- The fixed half of a drone's outer-rotor motor: it holds the stator and both bearings. 1,600 a year.
- Datum: the underside, on the motor's axis.
- Mount below: 4.5 mm screw holes at x = ±31, y = ±27, for M4. Cooling air rises past it.
- Bearings: two of 12 x 24 x 6 mm, their outer rings bonded in, from 6 to 12 mm and from 33 to 39 mm up.
- Stator: 30 mm bore, 15 mm long, its lower face 22 mm up. The windings hang 3.5 mm below that.
- Rotating bell: 110 mm across, its lower edge 19 mm up, the underside of its roof 41.5 mm up.
- Three 3.5 mm leads enter from the inboard side, 11.5 mm up.
- Loads: 170 N of lift through the upper bearing; 6 N m of reaction; 6.5 N m of tilt.
- Rain, dust and washing.

The two bearings must be in line, so their seats are one 24.03 mm bore, cut from below in a single pass. It ends at a 1.5 mm lip above the upper bearing. Lift pulls that bearing up against the lip, which is sheared with only 170 / 113 mm2 = 1.5 MPa. The tilt puts about 240 N on each bearing, 27 mm apart.

The base is milled from 6061-T6 and anodised. Its central boss is 29.96 mm across where the stator is bonded on, which leaves 3 mm of wall round the bearings. A 34 mm shoulder sets the stator's height.

Round the boss, a ring is milled out down to a 5 mm floor, as room for windings and leads. The rim is 112 mm across and ends 1 mm below the bell. A 10 mm hole in its side lets the leads in.

The floor is opened for air except for four 12 mm spokes. They run out through the M4 threads, so the screws pull where the metal is.

CAD program (build123d, mm):

```python
"""Motor base. z = 0 is the axis of the drone's arm, 25 mm below the base's underside; inboard is -x."""

import math
from build123d import *

UP = (0, 0, 1)
FORE = (1, 0, 0)
SIDES = (-1, 1)
PITCH = {3: 0.5, 4: 0.7, 5: 0.8, 6: 1, 8: 1.25, 12: 1.5}
SUNK_HEAD = 6.72


def hole(at, along, d, depth, kind="through"):
    """kind: through, countersunk, blind, flat (flat-bottomed), ream, tap (blind) or tap through."""
    return dict(at=tuple(at), along=tuple(along), d=d, depth=depth, kind=kind)


def mirrored(points):
    """Each point in all four quadrants."""
    return [(sx * x, sy * y) for x, y in points for sx in SIDES for sy in SIDES]


MOUNT_TOP = 25
MOTOR_BOLTS = mirrored([(31, 27)])
BASE_D, BASE_RIM, BASE_FLOOR, BASE_BORE, BOSS_D, SEAT_D, SEAT_Z, BOSS_TOP = 112, 43, 30, 109, 34, 30, 47, 65.5
BEARING, BEARING_Z = (12, 24, 6), (31, 58)  # 6901
BASE_OUT = [(BASE_D - 4, MOUNT_TOP), (BASE_D, MOUNT_TOP + 2), (BASE_D, 32), (BASE_D - 1, 32), (BASE_D - 1, 32.9), (BASE_D, 32.9), (BASE_D, BASE_RIM), (BOSS_D, BASE_RIM),
            (BOSS_D, SEAT_Z), (SEAT_D - 0.04, SEAT_Z), (SEAT_D - 0.04, BOSS_TOP - 0.5), (SEAT_D - 1, BOSS_TOP)]
BASE_IN = [(25, MOUNT_TOP), (BEARING[1] + 0.03, MOUNT_TOP + 0.5), (BEARING[1] + 0.03, BEARING_Z[1] + BEARING[2]), (21, BEARING_Z[1] + BEARING[2]), (21, BOSS_TOP)]
PHASE_Z, PHASE_D = 36.5, 10
VENT_SPAN, SPOKE = (21, 52), 12  # radii of the air inlets, and the spokes that carry the screws
BASE_HOLES = [hole((x, y, MOUNT_TOP), UP, 4, BASE_FLOOR - MOUNT_TOP, "tap through") for x, y in MOTOR_BOLTS] + [hole((-BASE_D / 2, 0, PHASE_Z), FORE, PHASE_D, 3)]


def rod(at, along, d, length):
    return Solid.make_cylinder(d / 2, length, Plane(Vector(*at), z_dir=Vector(*along)))


def drill(holes):
    """Cuts holes in the piece being built. A blind thread has its tap drill below it."""
    cutters = [rod(h["at"], h["along"], h["d"], h["depth"]) for h in holes]
    cutters += [rod(h["at"], h["along"], h["d"] - PITCH[h["d"]], h["depth"] + 2.5 * PITCH[h["d"]]) for h in holes if h["kind"] == "tap"]
    cutters += [Solid.make_cone(h["d"] / 2, 0, 0.3 * h["d"], Plane(Vector(*h["at"]) + Vector(*h["along"]) * h["depth"], z_dir=h["along"])) for h in holes if h["kind"] == "blind"]
    cutters += [Solid.make_cone(SUNK_HEAD / 2, 0, SUNK_HEAD / 2, Plane(Vector(*h["at"]), z_dir=h["along"])) for h in holes if h["kind"] == "countersunk"]
    add(cutters, mode=Mode.SUBTRACT)


def turn(outside, inside=None, axis=Axis.Z):
    """Adds a turned body from its outer and inner profile, each (diameter, position) in rising order."""
    inside = inside or [(0, outside[0][1]), (0, outside[-1][1])]
    points = [(s, d / 2, 0) if axis == Axis.X else (d / 2, 0, s) for d, s in outside + inside[::-1]]
    revolve(Face(Wire.make_polygon(points)), axis)


def winding_room():
    with BuildSketch(Plane.XY.offset(BASE_FLOOR)) as sketch:
        Circle(BASE_BORE / 2)
        Circle(BOSS_D / 2, mode=Mode.SUBTRACT)
    return sketch.sketch.face()


def air_inlets():
    with BuildSketch(Plane.XY.offset(MOUNT_TOP)) as sketch:
        Circle(VENT_SPAN[1])
        Circle(VENT_SPAN[0], mode=Mode.SUBTRACT)
        for x, y in MOTOR_BOLTS[2:]:
            Rectangle(BASE_D, SPOKE, rotation=math.degrees(math.atan2(y, x)), mode=Mode.SUBTRACT)
        fillet(sketch.vertices().filter_by(lambda v: abs(v.Y) > 1), 5.5)
    return sketch.sketch.faces()


with BuildPart() as part:
    turn(BASE_OUT, BASE_IN)
    extrude(winding_room(), BASE_RIM - BASE_FLOOR, UP, mode=Mode.SUBTRACT)
    extrude(air_inlets(), BASE_FLOOR - MOUNT_TOP, UP, mode=Mode.SUBTRACT)
    drill(BASE_HOLES)

result = part.part
```
